- Holds the sliding port seal under the turning disc of a selector valve, and passes the liquid.
- Datum: the valve's floor at z 0, on the port's axis, in mm.
- Disc: stainless, underside at z 12, with a 13 mm hole. It is 2 mm thick there, and its upper side must stay flush to drain.
- Seal: a PTFE shoe with its upper face at z 2.5. Its neck is 9 mm across and ends in a bead of 9.7 mm, from z 9.7 to 11. The shoe must float, yet not fall out while the valve is lowered in.
- An O-ring 9 x 3 round the neck presses the shoe down; it wants 20% squeeze.
- Turning the disc may drag the shoe sideways with 200 N.
- Room: 23 mm across.
- Formalin, ethanol, xylene and wax at 65 °C; 0.35 bar vacuum. 600 a year.

It sits in every liquid and is joined to a stainless disc, so I turn it from 316 and laser weld it in.

The lower face sets the O-ring's squeeze. At z 4.9 it leaves 2.4 mm for a 3 mm cord: 20%. The face is 18 mm across and covers the whole ring.

The bore has two steps. The lower, 9.1 mm, guides the neck; above z 9 it opens to 11 mm. The bead snaps through the narrow part, helped by a chamfer, and then has 0.7 mm to float before it catches.

On top a 13 mm peg, 2 mm long, fills the disc's hole and ends flush. The shoulder below it sets the height. A drag of 200 N at the floor gives 2,400 Nmm at the peg, whose ring of 13 over 11 mm (105 mm³) sees 23 MPa.

The part in FreeCAD (millimetres):

```python
"""Port stub."""

import FreeCAD as App
import Part
from FreeCAD import Vector

RING_H = 12
STUB_D = 18
STUB_PEG = 13
DRAIN_Z = 14
SHOE_T = 2.5
PORT_RING = (9, 3)
NECK_R = PORT_RING[0] / 2
STUB_Z = SHOE_T + 0.8 * PORT_RING[1]
STUB_STEP = 9
STUB_OUTSIDE = [(STUB_D / 2, STUB_Z), (STUB_D / 2, RING_H), (STUB_PEG / 2, RING_H), (STUB_PEG / 2, DRAIN_Z)]
STUB_INSIDE = [(NECK_R + 1, DRAIN_Z), (NECK_R + 1, STUB_STEP), (NECK_R + 0.05, STUB_STEP), (NECK_R + 0.05, STUB_Z + 0.8), (NECK_R + 0.45, STUB_Z)]
profile = [*STUB_OUTSIDE, *STUB_INSIDE]

points = [Vector(r, 0, z) for r, z in profile]
face = Part.Face(Part.makePolygon(points + points[:1]))

result = face.revolve(Vector(0, 0, 0), Vector(0, 0, 1), 360)
Part.show(result)
```
